Wanted: the underside cover of a small folding quadcopter. It also carries the lower ends of the two rear arm hinges. Datum: x from the centre line, y toward the tail, z from the ground, which it must clear.

- The hull's keel ends at z 17.95, 29.4 wide, from y -24 to 57.5.
- Arm roots of 6.6 radius, z 6.8 to 17.8, turn through 125° on 5 mm hull posts at (±27.6, 43.5). Their bore widens from 5.25 mm at the top to 5.5 mm at the foot. The posts end at z 8.65, cored for 1.4 screws. So are hull bosses at (±9, -4), which end at z 7.45.
- Stop the folded arm's flank at (±24.8, 33.9), and the opened arm on the line (±28.9, 51) to (±27.2, 53.2).
- A sprung pip under each arm, 5 mm from the axis toward the rotor, must catch at both ends.
- Hull plates above have slots at x ±21.9 to 26.5, y 51.2 to 52.9.
- Rotor lift puts 31 N·mm on each hinge.
- A 0.9 W video module hangs at y 2 to 33, down to z 11.2.
- Its cable and the leads of the rear motors rise through hull holes of 3.3 × 7 mm at (±15.4, 40.5). The cover's side walls must leave them open.
- 100,000 a year.

Cover, hinge seats and stops can be one ABS moulding, since all of them face up and draw the same way. Walls are 1 mm.

Under each arm root lies a pad 1.6 mm thick. Its stub, 5.3 mm across and 2 mm high, meets the end of the hull's post, and a screw joins the two. The hinge is then held at both ends, and the lift cannot pry the post loose.

A wall before the root stops the folded arm. A pillar behind it has a slanted face for the opened one. The pillar ends in a tenon in the hull's slot, so a push on the open arm does not bend it like a lone post. A solid pillar would be about 3 mm thick, three times the walls: it would sink and slow the moulding cycle. So it is cored from below by a drafted notch that is open to the rear: from x ±19 to ±26.4, all that lies behind y 51.8 is left out, up to z 16.95 and with the edge of the plate below. That leaves a front wall of about 1 mm, 1 to 1.7 mm behind the slanted face, and a 1 mm roof that carries the tenon. A closed pocket would need a steel core 12 mm long and 1 mm thick, which would bend.

Two dimples in each pad lie 0.3 mm past the stops, so the pip rests on a flank and keeps the arm home.

Eighteen slots of 4.4 × 1.4 mm open under the video module, and a 7 × 2 mm inlet in the front ramp lets air in. The screw heads are sunk by 1.2 mm.

CAD program (CadQuery, mm):

```python
"""Belly cover."""

import math
import cadquery as cq

WALL = 1
HULL_T = 1
DRAFT = 0.7  # degrees
LEAN = math.tan(math.radians(DRAFT))
END_PLAY = 0.15  # above and below each arm root
WIDE_CLEAR, HEAD_BORE, HEAD_SINK = 1.8, 3, 1.2  # for 1.4 screws that lie far apart, and for their sunk heads
REAR_PIVOT, REAR_ROTOR, REAR_Z, REAR_SWING = (27.6, 43.5), (31.9, -28.5), 6.8, 125
REAR_HEADING = -88.4  # where the folded arms point
ARM_W = 10.8
ARM_H = 11
KNUCKLE_R = 6.6
SHOULDER = 5.6
STUB_D = 5.3
STUB_H = 2
PIP_R = 5
PIP_TIP = 0.9
FOLDED_SEAT, OPEN_SEAT, DIMPLE_PAST, DIMPLE_CLEAR = 0.65, 0.55, 0.3, 0.15  # how deep the pip sits; along its path; under its tip
PIP_ANGLE = -4
PAD_T = 1.6
KEEL_Z = REAR_Z + ARM_H + END_PLAY
KEEL_X = 14.9
KEEL_CHIN = -24
FLOOR_TOP = KEEL_Z + HULL_T
LUG_BACK = 52
STOP_WALL, STOP_HORN = (32.5, 33.9), 3  # ends the rear arm's swing inward, and leans on the keel
PILLAR_X, PILLAR_BACK, TENON = 21.5, 53.7, (22, 26.4, 51.3, 52.8)  # ends its swing outward, and is keyed into the lug above
PILLAR_CORE = (19, 26.4, 51.8, PILLAR_BACK + 1)  # mouth of the notch that cores the pillar from below, open to the rear
BELLY_SCREW = (9, -4)
BELLY_Z, BELLY_FRONT = REAR_Z - END_PLAY - PAD_T, -8
BELLY_BOSS_Z = BELLY_Z + HEAD_SINK + 1.2
PANEL_Y, PANEL_L, PANEL_W, LOUVRE = 19, 24, 21, (4.4, 1.4)
GROOVE_PITCH, INLET_Y, INLET = 29, -14, (7, 2)


def turned(point, angle):
    c, s = math.cos(math.radians(angle)), math.sin(math.radians(angle))
    return (point[0] * c - point[1] * s, point[0] * s + point[1] * c)


def from_pivot(point, angle):
    x, y = turned(point, angle)
    return (REAR_PIVOT[0] + x, REAR_PIVOT[1] + y)


def pair(at):
    return [at, (-at[0], at[1])]


def oblong(x0, x1, y0, y1):
    return [(x0, y0), (x1, y0), (x1, y1), (x0, y1)]


def outline(corners, inset=0.0):
    """The corners of a counter-clockwise outline, its sides moved inward by inset."""
    n = len(corners)
    points = [cq.Vector(x, y, 0) for x, y in corners]
    ways = [(points[(k + 1) % n] - points[k]).normalized() for k in range(n)]
    moved = []
    for k in range(n):
        come, go = ways[k - 1], ways[k]
        at = points[k] + (go - come) * (inset / come.cross(go).z)
        moved.append((at.x, at.y))
    return moved


def lofted(corners, *levels):
    """An outline carried through levels (z, inset), with flat faces."""
    sections = [[cq.Vector(x, y, z) for x, y in outline(corners, inset)] for z, inset in levels]
    polygons = [sections[0], sections[-1]]
    for lower, upper in zip(sections, sections[1:]):
        polygons += [[lower[k - 1], lower[k], upper[k], upper[k - 1]] for k in range(len(corners))]
    faces = [cq.Face.makeFromWires(cq.Wire.makePolygon(p, close=True)) for p in polygons]
    return cq.Workplane(obj=cq.Solid.makeSolid(cq.Shell.makeShell(faces)))


def drafted(corners, z0, z1):
    """An outline that has its size at z0 and narrows by the draft toward z1."""
    return lofted(corners, (z0, 0), (z1, abs(z1 - z0) * LEAN))


def rib(corners, tip, root):
    """A rib that has the outline at its tip and grows by the draft toward its root."""
    return lofted(corners, (tip, 0), (root, -abs(root - tip) * LEAN))


def slab(corners, z0, z1):
    return cq.Workplane("XY", origin=(0, 0, z0)).polyline(corners).close().extrude(z1 - z0)


def lofted_round(at, *levels):
    """A round body through levels (z, diameter)."""
    profile = [(0, levels[0][0]), *((d / 2, z) for z, d in levels), (0, levels[-1][0])]
    return cq.Workplane("XZ", origin=(*at, 0)).polyline(profile).close().revolve(360, (0, 0, 0), (0, 1, 0))


def hinge_stub(at, top):
    return lofted_round(at, (top, STUB_D), (top + STUB_H - 0.3, STUB_D - 0.05), (top + STUB_H, STUB_D - 0.6))


def dimples(top):
    """The two detent dimples in the pad under an arm."""
    past, floor = math.degrees(DIMPLE_PAST / PIP_R), PIP_TIP + 2 * (DIMPLE_PAST - DIMPLE_CLEAR)
    cuts = []
    for angle, seat in ((-past, FOLDED_SEAT), (REAR_SWING + past, OPEN_SEAT)):
        at, depth = from_pivot((PIP_R, 0), REAR_HEADING - PIP_ANGLE + angle), seat + DIMPLE_CLEAR
        cuts.append(lofted_round(at, (top - depth, floor), (top, floor + 2 * depth)))
    return cuts[0].union(cuts[1])


def stop_pillar():
    """Its slanted face meets the shoulder of the opened rear arm."""
    near, far = (from_pivot((SHOULDER - 0.1, across_arm), REAR_HEADING + REAR_SWING) for across_arm in (5.2, 8))
    return [
        (KEEL_X - 1.3, near[1]),
        near,
        far,
        (far[0], PILLAR_BACK),
        (PILLAR_X, PILLAR_BACK),
        (PILLAR_X - 2, LUG_BACK),
        (KEEL_X - 1.3, LUG_BACK),
    ]


def lug(z0, z1, reach, front):
    """The plate below a rear knuckle; its front edge reaches out to x = reach."""
    tip, back = stop_pillar()[1], PILLAR_BACK + 0.3
    plate = [
        (KEEL_X - 1.5, front),
        (reach, front),
        (tip[0] + 0.4, tip[1]),
        (TENON[1] + 1.4, back),
        (PILLAR_X - 0.7, back),
        (PILLAR_X - 2.4, LUG_BACK - 0.3),
        (KEEL_X - 1.5, LUG_BACK - 0.3),
    ]
    knuckle = cq.Workplane("XY", origin=(*REAR_PIVOT, z0)).circle(KNUCKLE_R).extrude(z1 - z0)
    return slab(plate, z0, z1).union(knuckle)


def belly_body(inset=0.0):
    x, rake = KEEL_X - 0.22, (BELLY_FRONT - KEEL_CHIN) / (KEEL_Z - BELLY_Z)
    levels = [(BELLY_Z + inset, 1.2 - inset * 0.5), (BELLY_Z + 1.2 + inset * 0.5, 0.15), (KEEL_Z + bool(inset), 0)]
    right = [(x - pull - inset, z) for z, pull in levels]
    left = [(-w, z) for w, z in reversed(right)]
    rear = [(LUG_BACK + 0.6 - pull - inset, z) for z, pull in levels]
    ramp = [(KEEL_CHIN + (KEEL_Z - z) * rake + inset * math.hypot(1, rake), z) for z in (levels[-1][0], levels[0][0])]
    across = cq.Workplane("XZ").polyline(right + left).close().extrude(100, both=True)
    along = cq.Workplane("YZ").polyline(rear + ramp).close().extrude(50, both=True)
    return across.intersect(along)


pad = BELLY_Z + PAD_T
folded = REAR_ROTOR[0] - ARM_W / 2 - (STOP_WALL[1] - REAR_ROTOR[1]) * math.tan(math.radians(90 + REAR_HEADING)) - 0.1
underside = cq.Workplane("XY", origin=(0, 0, BELLY_Z))

hip_opening = drafted(oblong(KEEL_X - 2.5, KEEL_X + 1, STOP_WALL[1] - 0.4, LUG_BACK - 0.8), KEEL_Z + 1, pad)
belly = (
    belly_body()
    .cut(belly_body(WALL))
    .union(lug(BELLY_Z, pad, REAR_PIVOT[0] - 2.2, STOP_WALL[0] - 0.18).mirror("YZ", union=True))
    .cut(hip_opening.mirror("YZ", union=True))
)

# the walls of the hinge pocket stop the rear arm at both ends
pillar = stop_pillar()
stops = (
    rib(oblong(KEEL_X - 1.3, folded, *STOP_WALL), KEEL_Z, pad)
    .union(slab(oblong(KEEL_X - 0.1, KEEL_X + 2.4, *STOP_WALL), KEEL_Z, KEEL_Z + STOP_HORN))
    .union(rib(pillar, KEEL_Z, pad))
    .union(slab(outline(pillar, -0.18), BELLY_Z, pad))
    .union(lofted(oblong(*TENON), (KEEL_Z, 0), (FLOOR_TOP - 0.3, 0), (FLOOR_TOP, 0.2)))
    .union(hinge_stub(REAR_PIVOT, pad))
)
hollows = drafted(oblong(*PILLAR_CORE), BELLY_Z, KEEL_Z - WALL).union(dimples(pad))
belly = belly.union(stops.mirror("YZ", union=True)).cut(hollows.mirror("YZ", union=True))

screws = pair(REAR_PIVOT) + pair(BELLY_SCREW)
belly = (
    belly.union(underside.pushPoints(pair(BELLY_SCREW)).circle(HEAD_BORE / 2 + 1.1).extrude(BELLY_BOSS_Z - BELLY_Z))
    .cut(underside.pushPoints(screws).circle(HEAD_BORE / 2).extrude(HEAD_SINK))
    .cut(underside.pushPoints(screws).circle(WIDE_CLEAR / 2).extrude(PAD_T + STUB_H))
)

# sunk panel with cooling slots for the Wi-Fi module, a groove before and behind it, and an air inlet in the ramp
panel = underside.center(0, PANEL_Y)
belly = (
    belly.cut(panel.rect(PANEL_W, PANEL_L).extrude(0.2).edges("|Z").fillet(1.5))
    .cut(panel.rarray(1, GROOVE_PITCH, 1, 2).slot2D(PANEL_W + 4, 1).extrude(0.2))
    .cut(underside.center(0, INLET_Y).slot2D(*INLET).extrude(KEEL_Z - BELLY_Z))
    .cut(panel.rarray(6, 3, 3, 6).slot2D(*LOUVRE).extrude(WALL))
)

result = belly
```
